- Sits on a small propeller shaft between two ball bearings and turns with their inner rings at up to 8,500 rpm.
- Shaft: 1.48 mm.
- Bearings: inner rings 1.5 mm bore, 2.7 mm outside; outer rings begin at 2.76 mm.
- Housing: its two shoulders for the outer rings are 15.7 mm apart, and its bore between them is 3.2 mm at the narrowest. The shaft needs 0.2 mm of end float in it.
- A gear and a hub adapter are pressed on the shaft's ends against the inner rings. Allow 50 N, none of which may pass through the balls.
- It flies, so grams count.
- 800,000 a year.

The length follows from the housing: 15.7 mm between shoulders plus 0.2 mm of float gives 15.9 mm. Below 15.7 mm, pressing on the gear and the adapter would load the balls.

The outside is 2.4 mm. It bears on the inner rings only, well clear of the outer rings at 2.76 mm, and leaves 0.4 mm to the housing. A 0.4 mm wall gives a 1.6 mm bore, 0.06 mm a side on the shaft, so it slides on freely and still runs nearly true.

The ring of metal is 2.5 mm2, so 50 N makes 20 MPa. Aluminium carries that easily, is light, and unlike a plastic tube does not creep and lose the length. Drawn tube already has both diameters, so the only work is to face it and part it off, then tumble away the burrs.

The part in OpenSCAD (millimetres):

```openscad
// Bearing spacer. It carries the force of pressing gear and adapter on past the balls.

$fn = 96;

BEARING_W = 2;
LOWER_BEARING_Z = 52.7;
UPPER_BEARING_Z = 70.6;
SPACER_D = 2.4;
SPACER_WALL = 0.4;
SPACER_L = UPPER_BEARING_Z - LOWER_BEARING_Z - BEARING_W;

module spacer() {
    linear_extrude(SPACER_L)
        difference() {
            circle(d = SPACER_D);
            circle(d = SPACER_D - 2 * SPACER_WALL);
        }
}

spacer();
```
